- Purpose: one of eight columns between a winch's foot plate and top plate, which also holds the end switches of the rope guide.
- The plates' facing sides are 540 mm apart. An M10 screw comes through each plate on the column's axis.
- Switches: M12 × 1, 45 mm long, with a thin nut 17 mm across flats. Their heights above the foot plate are 117 and 269 mm; on large sites the upper one moves to 440 mm.
- Target: the flat side of a moving aluminium carriage, 25 mm from the column's axis. A switch senses at up to 4 mm.
- Load: about 200 N sideways at the top, at the winch's peak pull.
- Under a rain cover, outdoors.
- Quantity: 40 a year.

If the column itself is the switch bracket, no separate bracket can slip. It is 25 mm round 6061-T6 bar, cut to 540 mm and tapped M10, 20 mm deep, at both ends.

At 117, 269 and 440 mm an M12 × 1 thread runs right across the bar. A switch screws through it until its nose stands 2 mm from the carriage, half of its sensing range. On the side away from the carriage, a flat 2.5 mm deep and 30 mm high gives each lock nut a square seat. The third position is cut in every pillar, so one piece serves all sites.

The cross holes are the weak sections. With both ends held, the moment is zero at mid-height, 270 mm up. At 440 mm it is 200 N × 170 mm = 34 N m, or about 70 MPa, which 6061-T6 carries easily.

The model, in CadQuery:

```python
"""Switch pillar."""

import cadquery as cq

LEAD_IN = 0.4
FOOT_T = 16
WINCH_TOP = 556
PILLAR_D = 25
END_SWITCH_Z, FULL_DRUM_Z, SWITCH_FLAT = (133, 285), 456, (2.5, 30)  # heights from the foot plate's underside, FOOT_T below the column's foot; FULL_DRUM_Z is the upper switch's place on large sites; the flat's depth and height
COLUMN = WINCH_TOP - FOOT_T
COLUMN_HOLE_D, COLUMN_HOLE_DEPTH, COLUMN_HOLE_PITCH = 10, 20, 1.5
END_SWITCH_HOLE_D = 12
END_SWITCH_HOLES = [(0, z - FOOT_T) for z in (*END_SWITCH_Z, FULL_DRUM_Z)]


def blind_tap(d, depth, pitch):
    """A cutter for a blind tapped hole, up from the origin; it ends in the drill's point, 2 pitches under its thread."""
    drill_d, drill_depth = d - pitch, depth + 2 * pitch
    return (
        cq.Workplane("XZ")
        .polyline([
            (0, 0),
            (d / 2, 0),
            (d / 2, depth),
            (drill_d / 2, depth),
            (drill_d / 2, drill_depth),
            (0, drill_depth + 0.3 * drill_d),
        ])
        .close()
        .revolve(360, (0, 0, 0), (0, 1, 0))
    )


column = cq.Workplane("XY").circle(PILLAR_D / 2).extrude(COLUMN).faces("<Z or >Z").edges().chamfer(LEAD_IN)

seat = cq.Workplane("XZ", origin=(0, PILLAR_D / 2 - SWITCH_FLAT[0], 0)).pushPoints(END_SWITCH_HOLES)
flats = seat.rect(2 * PILLAR_D, SWITCH_FLAT[1]).extrude(-PILLAR_D)  # seat of the switch's nut
switch_holes = seat.circle(END_SWITCH_HOLE_D / 2).extrude(PILLAR_D, combine=False)

foot_hole = blind_tap(COLUMN_HOLE_D, COLUMN_HOLE_DEPTH, COLUMN_HOLE_PITCH)
top_hole = foot_hole.mirror("XY", (0, 0, COLUMN / 2))

result = column.cut(flats).cut(switch_holes).cut(foot_hole).cut(top_hole)
```
